This part closes the top of a manipulator's steel column and holds the fixed spindle on which a long arm turns. Take the column's top face as zero. The pipe ends 60 mm below it, 219 mm outside, with a register bored to 194 mm and 11 mm deep. Its end is bevelled at 35 degrees over a 4 mm root gap, for a weld through the whole wall; only a 2 mm land round the register touches this part. The spindle's flange is 135.95 mm across and 25 mm thick, with eight holes for M12 screws on a 108 mm circle. It must sit central and flush, since the arm's hub turns 3 mm above. An air fitting, 23 mm across, hangs under the flange to 48 mm below zero, and fingers must reach it from inside the pipe. The spindle brings 1.9 kN m of bending, or 4.8 if the arm's support rollers are out of contact. We build 200 a year.

Bending comes in through eight screws and must leave through the pipe's wall, so I want a thick ring in weldable steel: S235, turned.

A 10 mm spigot of 193.95 mm centres it in the pipe, and the full 219 mm diameter above leaves a 12.5 mm ledge for the weld. A recess of 136 mm, 25 mm deep, centres the spindle and sinks its flange flush.

With 4.8 kN m the worst screw pulls 2 x 4,800 / (8 x 0.054) = 22 kN. The M12 threads are therefore tapped 27 mm deep. The drilled holes end in a floor 45 mm thick, with 9 mm left below their points.

The bore is 80 mm: wide enough for fingers round the fitting, with 8 mm of steel left beside the threads. Both outer edges have 3 mm chamfers.

The part in CadQuery (millimetres):

```python
"""Column cap."""

from math import radians, tan
import cadquery as cq

COLUMN_D = 219
HEAD_REGISTER_D = 194
REGISTER = 10
CAP_T, CAP_SEAM, CAP_BORE = 60, 3, 80  # the spindle's fitting hangs in the bore
SPINDLE_FLANGE_D, SPINDLE_FLANGE = 136, 25  # sunk in the cap
SPINDLE_SCREW = dict(d=12, tapped=27, drilled=33)
PLAY = 0.05  # off the spigot, so that it enters the pipe's register


def round_piece(*corners):
    """A round piece about Z, from the corners (diameter, z) of half its section."""
    return (
        cq.Workplane("XZ")
        .polyline([(d / 2, z) for d, z in corners])
        .close()
        .revolve(360, (0, 0), (0, 1))
    )


def rims(part, *places):
    """The round edges at these places (diameter, z)."""
    return part.edges("%CIRCLE").filter(
        lambda e: any(abs(2 * e.radius() - d) < 0.01 and abs(e.Center().z - z) < 0.01 for d, z in places)
    )


def tapped(thread, core, deep, drilled):
    """A blind tapped hole from z = 0 downward, with the drill's point."""
    return round_piece(
        (0, 0), (thread, 0), (thread, -deep), (core, -deep), (core, -drilled),
        (0, -drilled - core / 2 / tan(radians(59))),
    )


spigot, foot, floor = HEAD_REGISTER_D - PLAY, -CAP_T - REGISTER, -SPINDLE_FLANGE
part = round_piece(
    (CAP_BORE, foot), (spigot, foot), (spigot, -CAP_T), (COLUMN_D, -CAP_T),
    (COLUMN_D, 0), (SPINDLE_FLANGE_D, 0), (SPINDLE_FLANGE_D, floor), (CAP_BORE, floor),
)
part = rims(part, (COLUMN_D, -CAP_T), (COLUMN_D, 0)).chamfer(CAP_SEAM)
part = rims(part, (spigot, foot), (CAP_BORE, foot), (SPINDLE_FLANGE_D, 0), (CAP_BORE, floor)).chamfer(1)

screw_hole = tapped(SPINDLE_SCREW["d"], 10.2, SPINDLE_SCREW["tapped"], SPINDLE_SCREW["drilled"]).val()
screw_holes = (
    cq.Workplane("XY", origin=(0, 0, floor))
    .polarArray(108 / 2, 0, 360, 8)
    .eachpoint(lambda place: screw_hole.moved(place), useLocalCoordinates=True)
)

result = part.cut(screw_holes)
```
